We need the casing round the motor of an oil-filled underwater thruster. The oil is only 0.4 bar above the sea, but the casing carries 17 kgf of thrust to its clamp and takes the motor's heat to the water.

Distances are from its front face. In front, a nose piece screws in: M40 × 1.5, ending at 14 mm, with a face O-ring of 41 × 1.5. The motor is 38 mm across, from 14 to 104. At the rear a cap pushes in without turning, since its wires would twist. It has a 38.3 mm spigot with an O-ring at 107.5, then 39.9 mm up to its flange at 117, with a locking groove 4.2 mm wide at 113. The motor runs on 400 V DC. Its earth is bonded to the cap, and must pass from there through the screws in that groove to the casing, and through the front thread to the nose piece.

A plastic clamp of 50 mm bore grips the outside, either from 4 to 29 or from 62 to 87. Volume: 72 a year.

Since the oil balances the sea, the wall isn't sized by depth. The clamp's 50 mm and the motor's 38 mm settle it: a 38.4 mm bore leaves 0.2 mm of oil round the motor, and 5.8 mm of wall. Aluminium 6061-T6 passes the heat on well and is hard-anodised against the sea. That coat insulates, so the M40 thread and the two M4 threads are masked and stay bare, to carry the earth. The floor of the cap's groove, where the screws bear, must be bare too. The M40 thread lies in oil, but the M4 threads are outside the cap's O-ring, where the sea comes in and stainless screws would eat bare aluminium. Threadlocker therefore fills them, and the zinc anode on the nose piece guards them through the same bond. Since threadlocker can also part the metal, the earth is still to be measured on each thruster, from cap to casing and to nose piece, once all is tight: 0.1 ohm at most. The can is turned and bored from tube.

The front has the M40 thread, with a 1.2 mm deep seat that squeezes the 1.5 mm O-ring by 20%.

At the rear, two M4 set screws through the wall catch the cap's groove, so nothing turns. Their holes could cut the cap's O-ring on its way in. The mouth is therefore opened to 40 mm there, wider than the free ring, and a short cone leads down to the sealing bore.

A blind 4 mm hole at 42 mm takes a hook spanner for the front thread. It lies between the two places where a clamp can sit.

The model, in FreeCAD:

```python
"""Thruster can. z runs from front to rear along its axis; the front face is at z = 48."""

import FreeCAD as App
import Part
from FreeCAD import Vector

CAN_D = 50
CAN_Z = 48
CAN_SEAM = 165
CAN_THREAD = 40
CAN_BORE = 38.4
CAN_MOUTH = 40
CAP_LOCK = (36, 161)
SEAL_SEAT = 1.2
X, Y, Z = Vector(1, 0, 0), Vector(0, 1, 0), Vector(0, 0, 1)


def section(corners):
    """A turned profile from corners (diameter, z)."""
    points = [Vector(d / 2, 0, z) for d, z in corners]
    return Part.Face(Part.makePolygon(points + points[:1]))


def female(thread, mouth, length, way=1):
    """Corners of a threaded mouth with the seat of its O-ring, from the face inward."""
    return [(thread + 5, mouth), (thread + 5, mouth + way * SEAL_SEAT), (thread, mouth + way * SEAL_SEAT), (thread, mouth + way * length), (thread - 1.6, mouth + way * length)]


mouth = CAP_LOCK[1] - 2.5
part = section([(CAN_D - 1, CAN_Z), *female(CAN_THREAD, CAN_Z, 15.4), (CAN_BORE, mouth - 1.5), (CAN_MOUTH, mouth), (CAN_MOUTH, CAN_SEAM), (CAN_D - 1, CAN_SEAM), (CAN_D, CAN_SEAM - 0.5), (CAN_D, CAN_Z + 0.5)]).revolve(Vector(0, 0, 0), Z, 360)
for s in (-1, 1):
    part = part.cut(Part.makeCylinder(4 / 2, 7, Vector(0, s * CAN_D / 2, CAP_LOCK[1]), Y * -s))

# for a hook spanner
hole = Part.makeCylinder(4 / 2, 3, Vector(CAN_D / 2, 0, 90), X * -1)
tip = Part.makeCone(4 / 2, 0, 0.3 * 4, Vector(CAN_D / 2 - 3, 0, 90), X * -1)
part = part.cut(hole.fuse(tip))

result = part
Part.show(result)
```
